- What it does: joins a drone's arm tube to its hinge, so that the arm folds 90° down.
- Datum: the pivot axis; x along the raised arm, z square to it. Raised, the arm climbs 8°.
- Tube: 28 mm outside, axis at z = 19. The rotor pulls up with 50 N at x = 415.
- Hinge: a 5 mm shoulder bolt between cheeks 32.4 apart. Two upright ribs 11 mm inboard of the pivot take the thrust; the gap between them is 12 mm wide.
- Lock: a cam turns about an upright axis 21 mm inboard. Its lip has an inner radius of 6.5 and hangs 32.3 to 37.3 above the pivot. It must hold the arm up against its weight, under 60 N there.
- Two 3.5 mm leads and one of 1.6 come from a 16 mm window 32 mm inboard, centred 16.5 above the pivot, and run into the tube; they bend at every fold.
- 12,000 pieces a year, outdoors.

Thrust gives 50 x 0.415 = 21 N m about the pivot. The ribs must answer it as high up as possible, so the barrel's back is cut to a flat that meets them up to about 33 mm above the bolt. The force there is about 630 N. Two webs under the barrel, some 3.7 mm thick at the pivot, carry it to the bolt at 630 / (2 x 3.7 x 5) = 17 MPa.

A barrel, webs and a hooked tail in one piece suit die-casting at this volume. The tube's seat is then bored to 28.1 over 36 mm, and the pivot reamed to 5.05 through both webs in line. Four cross holes take blind rivets that back up the glue.

The tail is 7.2 mm wide, so it passes between the ribs, and carries a round-nosed lug for the cam's lip. Behind the tube the bore narrows to a 22 mm cable way, which also gives the tube its stop. Its rear lip is rounded to 4.5 mm where the leads bend.

The part in OpenSCAD (millimetres):

```openscad
// Root socket.

$fn = 96;
eps = 0.01;

DIE_DRAFT = 1.5;
LEAD_IN = 0.5;
PIN_EYE = 5.05;
BLIND_HOLE = 3.3;
PLATE_T = 2;
LOWER_Z = 496;
FRAME_GAP = 46;
FLOOR_Z = LOWER_Z + PLATE_T;
ROOF_Z = FLOOR_Z + FRAME_GAP;
PIVOT_R = 163;
PIVOT_Z = 503.5;
RISE = 8;
STOP_R = 152;
LOCK_R = 142;
CAM_BORE = 6.5;
CAM_H = 7.6;
WAVE_GAP = 0.6;
LUG_R = 4.5;
// on the root socket, from its pivot
TAIL_END = -14.8;
TAIL_HALF = 3.6;
TAIL_TOP = 32.9;
LUG_TOP = 37.1;
AXIS_UP = 19;
ARM_D = 28;
SOCKET_D = 32;
SOCKET_END = 40;
SOCKET_SEAT = 4;
SOCKET_WAY = 22;
RIVETS_X = [22, 33];

function polar(r, angle) = r * [cos(angle), sin(angle)];

function turned_by(p, angle) =
    [p.x * cos(angle) - p.y * sin(angle), p.x * sin(angle) + p.y * cos(angle)];

function lean(height, angle) = height * tan(angle);

// The centre of the circle through three points.
function centre_of(a, b, c) =
    let (u = b - a, v = c - a, d = 2 * (u.x * v.y - u.y * v.x))
    a + [v.y * (u * u) - u.y * (v * v), u.x * (v * v) - v.x * (u * u)] / d;

// The centre of an arc of radius r, on the left of the way from a to b.
function centre_left(a, b, r) =
    let (d = b - a)
    (a + b) / 2 + [-d.y, d.x] / norm(d) * sqrt(r * r - d * d / 4);

// Points of the shorter arc about c, from a to b.
function arc(c, a, b, n = 24) =
    let (
        start = atan2(a.y - c.y, a.x - c.x),
        end = atan2(b.y - c.y, b.x - c.x),
        sweep = (end - start + 540) % 360 - 180
    )
    [for (i = [0:n]) c + polar(norm(a - c), start + sweep * i / n)];

// Revolves a profile of (x, radius) about x.
module spin_x(points) {
    rotate([0, 90, 0])
        rotate_extrude()
            polygon([for (p = points) [p.y, p.x]]);
}

// Extrudes a profile of (x, z) to both sides of y = 0.
module across(width) {
    rotate([90, 0, 0])
        linear_extrude(width, center = true)
            children();
}

// A block that narrows from z0 toward z1.
module drafted(x0, x1, y0, y1, z0, z1, angle) {
    w = x1 - x0;
    d = y1 - y0;
    inset = 2 * lean(z1 - z0, angle);
    translate([(x0 + x1) / 2, (y0 + y1) / 2, z0])
        linear_extrude(z1 - z0, scale = [(w - inset) / w, (d - inset) / d])
            square([w, d], center = true);
}

// A point of the frame, as the raised arm sees it.
function level(r, z) = turned_by([r - PIVOT_R, z - PIVOT_Z], -RISE);

// The cored bore, and the cable way behind it.
module socket_core() {
    seat = SOCKET_SEAT + 0.4;
    mouth = ARM_D / 2 - 0.25;
    translate([0, 0, AXIS_UP])
        difference() {
            spin_x([
                [-16, 0],
                [-16, SOCKET_WAY / 2 - 0.6],
                [seat, SOCKET_WAY / 2],
                [seat, mouth - lean(SOCKET_END - seat, DIE_DRAFT)],
                [SOCKET_END - 1, mouth],
                [SOCKET_END, ARM_D / 2 + LEAD_IN],
                [SOCKET_END + eps, ARM_D / 2 + LEAD_IN],
                [SOCKET_END + eps, 0]
            ]);
            // leaves the tail its depth
            across(SOCKET_WAY)
                polygon([[-17, 7.2], [-5, 7.6], [seat - 1, 12], [-17, 12]]);
        }
}

// Rounds the rear lip of the cable way, over which the leads bend when the arm folds
module socket_flare() {
    a = [-6.2, 10.2];
    b = [-2, 6.2];
    translate([0, 0, AXIS_UP - 4.5])
        spin_x(concat(
            [[-2, 0], [-45, 0], [-45, 11]],
            arc(centre_left(a, b, 4.5), a, b)
        ));
}

machined = true;

r = SOCKET_D / 2;
web = 11.6;
crotch = AXIS_UP - sqrt(r * r - web * web);
stop = [
    for (h = [45, (AXIS_UP + (STOP_R - PIVOT_R) * sin(RISE)) / cos(RISE)])
        level(STOP_R, PIVOT_Z + h)
];

// a barrel with two webs under it
module barrel_profile() {
    offset(r = -0.8)
        offset(delta = 0.8) {
            translate([0, AXIS_UP])
                circle(r);
            for (side = [0, 1])
                mirror([side, 0])
                    polygon([
                        [0, AXIS_UP],
                        [web, crotch],
                        [web + 0.6, -6],
                        [r - 0.45, -6],
                        [r, AXIS_UP]
                    ]);
        }
}

module side_profile() {
    heel = polar(5, 295);
    tip = [SOCKET_END, 2.5];
    polygon(concat(
        [[SOCKET_END + 1, 2.5], [SOCKET_END + 1, stop[0].y], stop[0], stop[1]],
        [for (i = [0:23]) polar(5, 195 + 100 * i / 24)],
        arc(centre_of(heel, [20, 1], tip), heel, tip)
    ));
}

// a tail, with the lug that the lock cam hooks
module tail() {
    centre = level(LOCK_R + CAM_BORE, ROOF_Z - WAVE_GAP - CAM_H).x - LUG_R;
    sunk = 1;
    intersection() {
        union() {
            translate([centre, 0, TAIL_TOP - sunk])
                cylinder(
                    h = LUG_TOP - TAIL_TOP + sunk,
                    r1 = LUG_R + lean(sunk, DIE_DRAFT),
                    r2 = LUG_R - lean(LUG_TOP - TAIL_TOP, DIE_DRAFT)
                );
            translate([TAIL_END, -LUG_R, AXIS_UP])
                cube([-TAIL_END, 2 * LUG_R, TAIL_TOP - AXIS_UP]);
        }
        drafted(TAIL_END, 0, -TAIL_HALF, TAIL_HALF, AXIS_UP + 4, LUG_TOP + 1, DIE_DRAFT);
    }
}

module cross_hole(x, z, d) {
    translate([x, 0, z])
        rotate([90, 0, 0])
            cylinder(h = SOCKET_D + 2, d = d, center = true);
}

difference() {
    union() {
        intersection() {
            translate([-12, 0, 0])
                rotate([90, 0, 90])
                    linear_extrude(SOCKET_END + 12)
                        barrel_profile();
            across(2 * (r + 1))
                side_profile();
        }
        tail();
    }
    socket_core();
    socket_flare();
    if (machined) {
        translate([SOCKET_SEAT, 0, AXIS_UP])
            rotate([0, 90, 0])
                cylinder(h = SOCKET_END, r = ARM_D / 2 + 0.05);
        cross_hole(0, 0, PIN_EYE);
        for (x = RIVETS_X)
            cross_hole(x, AXIS_UP, BLIND_HOLE);
    }
}
```
